An oval pane, 206 x 76 mm and 3 mm thick, has to be framed and sealed on the painted plastic face of an outdoor rover, once at the nose and once at the tail; that makes 120 frames a year. The face has an oval opening of 184 x 52 mm, whose centre is the datum, and is reliably flat only over about 210 x 70 mm. M3 screws pass through pane and frame into blind threads, in a flange bonded tight behind the face, at (±98, 0), (±65, ±32) and (0, ±32) mm. Both joints must keep out water jets, using 1.5 mm foam, and the pane's edge should be protected from knocks.

The frame seals on two faces and shows on the third, so it is milled from 6061 plate, tumbled and painted. It is 216 x 86 mm and 7.5 mm thick.

The pane lies in a recess 3.5 mm deep with 0.5 mm of room all round. The rim stands 0.5 mm above it and takes the knocks. A 2 mm chamfer breaks the outer edge.

Each sealing face has a rebate 1 mm deep round the opening. The 1.5 mm foam is squeezed by a third there, while metal meets pane and shell, so the screws can't crush it. The rebates are 190.2 x 58.2 mm and end inside the screw holes. These lead only into the blind threads, and therefore need no seal of their own.

At the back only a land of 206 x 69 mm touches the shell. Outside it the face is cut back 1 mm, so an uneven edge can't make the frame rock.

The part in CadQuery (millimetres):

```python
"""Bezel."""

import cadquery as cq

CLEAR = {3: 3.4, 4: 4.5, 5: 5.5, 6: 6.6, 8: 9}  # clearance holes, ISO 273
GASKET_GAP = 1
BEVEL = 2
BEZEL = (216, 86)
BEZEL_T = 7.5
BEZEL_RIM = 5
BEZEL_FLOOR = 4
OVAL_OPENING = (184, 52)
OVAL_GASKET, BEZEL_LAND = (190, 58), (206, 69)  # in a rebate on each face of the bezel; what bears on the fascia's flat
OVAL_SCREWS = [(-98, 0), (98, 0)] + [(x, z) for x in (-65, 0, 65) for z in (-32, 32)]
PANE = (BEZEL[0] - 2 * BEZEL_RIM, BEZEL[1] - 2 * BEZEL_RIM)
PANE_SEAT = (PANE[0] + 1, PANE[1] + 1)
OVAL_REBATE = (OVAL_GASKET[0] + 0.2, OVAL_GASKET[1] + 0.2)


def slot(size, height, z=0):
    return cq.Workplane("XY", origin=(0, 0, z)).slot2D(*size).extrude(height)


screws = cq.Workplane("XY").pushPoints(OVAL_SCREWS).circle(CLEAR[3] / 2).extrude(BEZEL_FLOOR)

bezel = (
    slot(BEZEL, BEZEL_T)
    .faces(">Z").edges().chamfer(BEVEL)
    .cut(slot(PANE_SEAT, BEZEL_T, BEZEL_FLOOR))
    .cut(slot(OVAL_OPENING, BEZEL_FLOOR))
    .cut(screws)
    .cut(slot(OVAL_REBATE, GASKET_GAP))
    .cut(slot(OVAL_REBATE, GASKET_GAP, BEZEL_FLOOR - GASKET_GAP))
    .cut(slot(BEZEL, GASKET_GAP).cut(slot(BEZEL_LAND, GASKET_GAP)))
)

result = bezel
```
